A supply hose on a robot's arm is held by a clamp that stands beside its support post, not on it. This piece joins the two. Take the post's centre as the datum.

The post's top is 36 mm along x and 88 mm along y, with two holes for M8 at y ±32. The clamp's foot is 136 mm along x and 44 mm along y, centred at x −23, y 130. Its two M8 screws lie 55 mm to each side of that centre along x and take nuts from below. Your part lies on the post and the clamp stands on your part, with no step in height.

The hose pulls with up to 150 N in any direction as the arm moves, with its axis 95 mm above the plate. The air is dusty but dry. Quantity: 400 a year.

No step in height is asked, so a flat plate does the job: laser-cut from 6 mm S235, tumbled to take off the edges, and zinc-plated.

It measures 144 × 200 mm. That covers the clamp's foot with 2 to 6 mm to spare and ends flush with the post's far end. Four 9 mm holes take the M8 screws.

The hose's axis lies 86 mm beyond the post's edge and 95 mm up, so at its worst a 150 N pull has a lever of 128 mm and gives 19.2 N m. Even if only the 36 mm of width above the post carried it, the stress would be 19,200 / 216 = 89 MPa, against a yield of 235. The full width makes the plate stiffer still, which keeps the hose from nodding. The corners are rounded at 6 mm, since hands and hoses pass close by.

The part in build123d (millimetres):

```python
"""Clamp plate. The post's centre lies at x -112, y 0; the underside, which rests on the post, at z 0."""

import math
from dataclasses import dataclass, field
from build123d import *

PITCH = {3: 0.5, 4: 0.7, 5: 0.8, 6: 1, 8: 1.25, 10: 1.5, 12: 1.75, 16: 2, 20: 2.5, 24: 3}
TAP_DRILL = {3: 2.5, 4: 3.3, 5: 4.2, 6: 5, 8: 6.8, 10: 8.5, 12: 10.2, 16: 14, 20: 17.5, 24: 21}
FINE_PITCH = {10: 1, 12: 1.5, 16: 1.5, 22: 1.5}  # oil ports to ISO 9974-1
CLEAR = {3: 3.4, 4: 4.5, 5: 5.5, 6: 6.6, 8: 9, 10: 11, 12: 13.5, 16: 17.5, 20: 22, 24: 26}
DRILL_POINT = 140
SHELF_REAR_CLAMP = -135
GUIDE_RING_AT = 660
GUIDE_RING_SCREWS = 59
REAR_CLAMP_BACK, GUIDE_RING_TURN = 130, -56  # the hose clamp's y from the post's centre; the guide ring's holes are not in this plate
SIDES = {"+X": (1, 0, 0), "-X": (-1, 0, 0), "+Y": (0, 1, 0), "-Y": (0, -1, 0), "+Z": (0, 0, 1), "-Z": (0, 0, -1)}
CENTRE = ((0, 0),)


def polar(radius, angle, about=(0, 0)):
    return about[0] + radius * math.cos(math.radians(angle)), about[1] + radius * math.sin(math.radians(angle))


def circle(d, count, about=(0, 0), start=None):
    """A bolt circle; it straddles the axes unless start is given."""
    return [polar(d / 2, (180 / count if start is None else start) + 360 * k / count, about) for k in range(count)]


def grid(across, along):
    return [(u, v) for u in across for v in along]


def sized(points, d):
    return [(*at, d) for at in points]


def oblong(u0, u1, v0, v1, radius=0):
    return [(u0, v0, radius), (u1, v0, radius), (u1, v1, radius), (u0, v1, radius)]


def point(side, level, at):
    """The point at that level on the side's axis; at gives its other two coordinates in the order x, y, z."""
    place = list(at[:2])
    place.insert("XYZ".index(side[1]), level)
    return Vector(*place)


def facing(side, level=0, at=(0, 0)):
    return Plane(point(side, level, at), (0, 1, 0) if side[1] == "X" else (1, 0, 0), SIDES[side])


def outline(corners, plane=Plane.XY):
    """A sketch through corners (u, v) or (u, v, radius)."""
    clockwise = sum(a[0] * b[1] - a[1] * b[0] for a, b in zip(corners, [*corners[1:], corners[0]])) < 0
    with BuildSketch(plane) as sketch:
        Polygon(*[c[:2] for c in (corners[::-1] if clockwise else corners)], align=None)
        for u, v, radius in (c for c in corners if len(c) > 2 and c[2]):
            fillet(sketch.vertices().sort_by_distance((u, v, 0))[0], radius)
    return sketch.sketch


def outline_on(side, level, corners):
    plane = facing(side, level)
    return outline([(*tuple(plane.to_local_coords(point(side, level, c)))[:2], *c[2:]) for c in corners], plane)


def prism(corners, start, end, axis="Z", mode=Mode.ADD):
    return extrude(outline_on("+" + axis, min(start, end), corners), abs(end - start), dir=SIDES["+" + axis], mode=mode)


def turned(profile, plane=Plane.XY, mode=Mode.ADD):
    """Revolves corners (radius, height) about the plane's normal."""
    return revolve(outline(profile, Plane(plane.origin, plane.x_dir, -plane.y_dir)), Axis(plane.origin, plane.z_dir), mode=mode)


def ring(bore, d, start, end, plane=Plane.XY, mode=Mode.ADD):
    return turned(oblong(bore / 2, d / 2, start, end), plane, mode)


@dataclass
class Holes:
    """Drilled holes; kind "tap" (d is the thread, depth its length) or "ream". A through hole's depth is the wall's thickness."""
    name: str
    side: str
    level: float
    d: float
    depth: float
    at: tuple = CENTRE
    kind: str = "drill"
    through: bool = False
    frame: Location = field(default_factory=Location)
    angle: float = DRILL_POINT
    fine: bool = False

    def pitch(self):
        return (FINE_PITCH if self.fine else PITCH)[self.d]

    def drill(self):
        """Diameter and full depth of the drilled hole, and how deep the tap or reamer goes."""
        if self.kind == "tap":
            reach = self.depth + 2.5 * self.pitch() * self.through
            return self.d - self.pitch() if self.fine else TAP_DRILL[self.d], reach + 2 * self.pitch(), reach
        reach = self.depth + self.through
        return (round(self.d - 0.2, 1), reach + 0.5, reach) if self.kind == "ream" else (self.d, reach, reach)

    def cutters(self):
        d, deep, reach = self.drill()
        step = [(d / 2, reach), (d / 2, deep)] if deep > reach else []
        tip = deep + d / 2 / math.tan(math.radians(self.angle / 2))
        cutter = turned([(r, -z) for r, z in [(0, -0.5), (self.d / 2, -0.5), (self.d / 2, reach), *step, (0, tip)]], mode=Mode.PRIVATE)
        return [place * cutter for place in places(self)]


def places(feature, lift=0):
    """The mouth of each hole or seat, z pointing out of the piece."""
    return [feature.frame * facing(feature.side, feature.level, at).location * Pos(0, 0, lift) for at in feature.at]


def machine(features):
    """Cuts the faces and seats, then the holes."""
    for drilled in (False, True):
        if cutters := [cutter for feature in features if isinstance(feature, Holes) == drilled for cutter in feature.cutters()]:
            add(cutters, mode=Mode.SUBTRACT, clean=not drilled)


@dataclass
class Sheet:
    """A folded sheet on z = 0: outer sizes (x0, x1, y0, y1), holes (x, y, diameter), windows (outlines), flanges, holes that are tapped afterwards, and arms (corners off the -Y edge)."""
    thickness: float
    sizes: tuple
    holes: list = ()
    flanges: list = ()
    windows: list = ()
    taps: list = ()
    arms: list = ()

    def radius(self):
        return 1.5 * self.thickness

    def web(self):
        """The flat part between the bends."""
        bent, corner = [f.edge for f in self.flanges], self.radius() + self.thickness
        first, *others = oblong(*(size - sum(SIDES[edge]) * corner * (edge in bent) for size, edge in zip(self.sizes, ("-X", "+X", "-Y", "+Y"))), 0 if bent else 6)
        return [first, *self.arms, *others]

    def edge(self, flange):
        return self.sizes[("-X", "+X", "-Y", "+Y").index(flange.edge)]


SHELF_CLAMP_HOLES = [*grid((SHELF_REAR_CLAMP - 55, SHELF_REAR_CLAMP + 55), [REAR_CLAMP_BACK]), *circle(2 * GUIDE_RING_SCREWS, 2, (GUIDE_RING_AT, 0), 90 - GUIDE_RING_TURN)]
CLAMP_POST_AT, CLAMP_POST_HALF = -112, 44
CLAMP_POST_HOLES = grid([CLAMP_POST_AT], (-32, 32))
CLAMP_PLATE = Sheet(6, (SHELF_REAR_CLAMP - 74, SHELF_REAR_CLAMP + 70, -CLAMP_POST_HALF, REAR_CLAMP_BACK + 26), sized([*SHELF_CLAMP_HOLES[:2], *CLAMP_POST_HOLES], CLEAR[8]))
sheet = CLAMP_PLATE

t, r = sheet.thickness, sheet.radius()
with BuildPart() as piece:
    with BuildSketch():
        add(outline(sheet.web()))
        for window in sheet.windows:
            add(outline(window), mode=Mode.SUBTRACT)
        for x, y, d in sheet.holes:
            with Locations((x, y)):
                Circle(d / 2, mode=Mode.SUBTRACT)
    extrude(amount=t)
    for flange in sheet.flanges:
        edge, way, (outer, inner) = sheet.edge(flange), sum(SIDES[flange.edge]), (0, t) if flange.height > 0 else (t, 0)
        bend = [(r + t + 0.5, outer, 0), (0, outer, r + t), (0, flange.height, 0), (t, flange.height, 0), (t, inner, r), (r + t + 0.5, inner, 0)]
        prism([(edge - way * back, z, radius) for back, z, radius in bend], flange.start, flange.end, "Y" if flange.edge[1] == "X" else "X")
        for along, z, d in flange.holes:
            ring(0, d, -t - 1, 1, facing(flange.edge, edge, (along, z)), Mode.SUBTRACT)
    machine(sheet.taps)

result = piece.part
```
